Each wall wheel's fork plugs into a hollow strut and is drawn tight from the strut's foot. We need the member inside the strut that links the fork to the draw bolt.

The strut is 45 mm square with a 3 mm wall, so 39 inside with 2 mm corners, and 366 long. Measured from its foot, the nut plate for the M12 draw bolt (36 square, 12 thick) lies from 15 to 27. The fork's base disc, 8 thick, rests on the strut's end from 366 to 374; its hole will be cut to your section. The disc must sit flat on the strut. Nut plate and disc are joined to your part for good.

The wheel's axle is 124 beyond the strut's end. On a ledge it takes 2 kN, up to 48° off the strut's line. 50 a year.

A bolt alone would pull the fork tight but not guide it. A square tube that fills the strut does both and stops the fork turning. I take 38 x 38 x 3 in S355, sawn, which leaves 0.5 mm a side to slide in. That takes precision tube for both, with the strut's inner seam removed: ordinary hollow section can be 0.5 mm off in width, and its seam can stand in by 1 mm, so the two could jam. Its 5 mm corners clear the strut's 2 mm ones.

The ledge gives 2 kN × sin 48° × 0.124 m = 184 N m at the disc. If this tube took all of it, that would be about 44 MPa, so a solid bar would only add weight at the arm's end.

Its length is 343 mm, from the nut plate at 27 to 370. So it ends halfway through the disc, and the weld lies in the disc's hole, laid from above. The disc's underside stays free of weld and meets the strut squarely.

The lower end has a 2.5 mm x 45° bevel all round the outside, to be filled with weld and ground flush with the tube. The nut plate lies 1 mm inside the tube's faces, so on a square end a weld that clears the strut would be under 1 mm thick. Over the 135 mm round the plate, the 40 kN of a fully tightened M12 8.8 bolt would put about 300 MPa on it, and some 250 is allowed. In the bevel the weld has 1.5 mm on the plate along its sides and 1.1 mm at its 5 mm corners. That is 190 mm² in all, or about 210 MPa.

CAD program (build123d, mm):

```python
"""Insert. z = 0 is its lower end, on the nut plate, 27 from the strut's foot; z points to the fork."""

from build123d import *

STRUT_WALL = 3
STRUT_L = 366
INSERT_W, INSERT_R, INSERT_GAP, INSERT_NUT_T, INSERT_IN = 38, 5, 15, 12, 4  # it is welded from above, in the disc's hole, so the strut meets a bare face
INSERT_BEVEL = 2.5  # round the lower end: the weld to the nut plate fills it, and is ground flush to clear the strut


def box_section(w, h, wall, radius):
    with BuildSketch() as section:
        RectangleRounded(w, h, radius)
        RectangleRounded(w - 2 * wall, h - 2 * wall, radius - wall, mode=Mode.SUBTRACT)
    return section.sketch


with BuildPart() as tube:
    extrude(box_section(INSERT_W, INSERT_W, STRUT_WALL, INSERT_R), STRUT_L + INSERT_IN - INSERT_GAP - INSERT_NUT_T)
    chamfer(faces().sort_by(Axis.Z)[0].outer_wire().edges(), INSERT_BEVEL)

result = tube.part
```
